A toothed belt drives the wrist joint of a robot arm, and this is the pulley on the reducer's shaft. The belt is HTD 5M, 15 mm wide. The motor's pulley has 32 teeth, and the reducer must turn at two thirds of the motor's speed.

Positions run along the shaft from its shoulder. The shaft is 19 mm in diameter and 23 mm long, with a 6 x 6 x 18 mm key and an M6 thread in its end. The belt runs between 8 and 23 mm. The reducer's back is 2 mm behind the shoulder. A flat cover lies at 35 mm, and the casting leaves a round space 164 mm across.

An end washer with a short spigot closes the free end, and keeps the belt on at that side. Torque peaks at about 14.5 N m, speed is up to 3,000 rpm, and the joint starts and stops all day. 300 a year.

Two thirds of the speed from 32 teeth means 48, which gives a 75.25 mm outside diameter with the 5M groove. Because the joint starts and stops all day, the pulley should be light. I turn it from 7075-T6 bar and cut the teeth in the same blank. The key presses on the keyway's side with about 50 MPa at peak torque, which this alloy bears easily.

One belt flange is part of the pulley: 82 mm across and 7 mm thick, at the shoulder end, with its inner face flared by 0.5 mm so the belt's edge is led back. The teeth run from there to the free end, 17 mm for a 15 mm belt. Leaving that end open lets the belt slide on, and the end washer then makes the second flange.

The pulley is 24 mm long on a 23 mm shaft. The washer therefore bears on the pulley, and its screw clamps it against the shoulder. A lead-in at the shoulder end eases it onto the shaft.

The model, in FreeCAD:

```python
"""Input pulley."""

import math
import FreeCAD as App
import Part
from FreeCAD import Vector

LEAD_IN = 1


def polar(radius, angle, centre=(0, 0)):
    return Vector(centre[0] + radius * math.cos(math.radians(angle)), centre[1] + radius * math.sin(math.radians(angle)), 0)


SHAFT = 19
KEY = 6
BELT_PITCH = 5
PULLEY_LENGTH = 24
PULLEY_RIM = 7
FLANGE_FLARE = 0.5
GROOVE_DEPTH, GROOVE_ROOT, GROOVE_FLANK, GROOVE_TIP = 2.16, 1.6, 7, 0.48  # the HTD 5M groove: its depth, root radius, flank angle and tip radius
TEETH = 48
PULLEY_D = TEETH * BELT_PITCH / math.pi - 1.14
FLANGE_D = 82


def keyway():
    """The keyway of a hub, on +x."""
    return Part.makeBox(keyway_top(), KEY, PULLEY_LENGTH, Vector(0, -KEY / 2, 0))


def keyway_top():
    return SHAFT / 2 + 2.8


def pulley_teeth():
    """The outline of an HTD 5M pulley, with a groove on +x."""
    radius = PULLEY_D / 2
    root = radius - GROOVE_DEPTH + GROOVE_ROOT

    # The tip arc touches both the flank and the outer circle
    offset = GROOVE_ROOT + GROOVE_TIP - root * math.sin(math.radians(GROOVE_FLANK))
    tip_angle = GROOVE_FLANK + math.degrees(math.asin(offset / (radius - GROOVE_TIP)))
    tip = polar(radius - GROOVE_TIP, tip_angle)

    upper = [
        polar(GROOVE_ROOT, 90 + GROOVE_FLANK, (root, 0)),
        polar(GROOVE_TIP, GROOVE_FLANK - 90, tip),
        polar(GROOVE_TIP, (GROOVE_FLANK - 90 + tip_angle) / 2, tip),
        polar(radius, tip_angle),
    ]
    lower = [Vector(p.x, -p.y, 0) for p in upper]
    step = 360 / TEETH
    groove = [
        Part.Arc(lower[3], lower[2], lower[1]).toShape(),
        Part.LineSegment(lower[1], lower[0]).toShape(),
        Part.Arc(lower[0], Vector(root - GROOVE_ROOT, 0, 0), upper[0]).toShape(),
        Part.LineSegment(upper[0], upper[1]).toShape(),
        Part.Arc(upper[1], upper[2], upper[3]).toShape(),
        Part.Arc(upper[3], polar(radius, step / 2), polar(radius, step - tip_angle)).toShape(),
    ]
    edges = [e.rotated(Vector(0, 0, 0), Vector(0, 0, 1), k * step) for k in range(TEETH) for e in groove]
    return Part.Face(Part.Wire(edges))


r, rim = SHAFT / 2, FLANGE_D / 2

flange = Part.makeCylinder(rim, PULLEY_RIM - FLANGE_FLARE).fuse(
    Part.makeCone(rim, PULLEY_D / 2 + FLANGE_FLARE, FLANGE_FLARE, Vector(0, 0, PULLEY_RIM - FLANGE_FLARE))
)
teeth = pulley_teeth().translated(Vector(0, 0, PULLEY_RIM)).extrude(Vector(0, 0, PULLEY_LENGTH - PULLEY_RIM))
part = flange.fuse(teeth).removeSplitter()

part = part.cut(Part.makeCylinder(r, PULLEY_LENGTH))
part = part.cut(Part.makeCone(r + LEAD_IN, r, LEAD_IN))
part = part.cut(keyway())

result = part.removeSplitter()
Part.show(result)
```
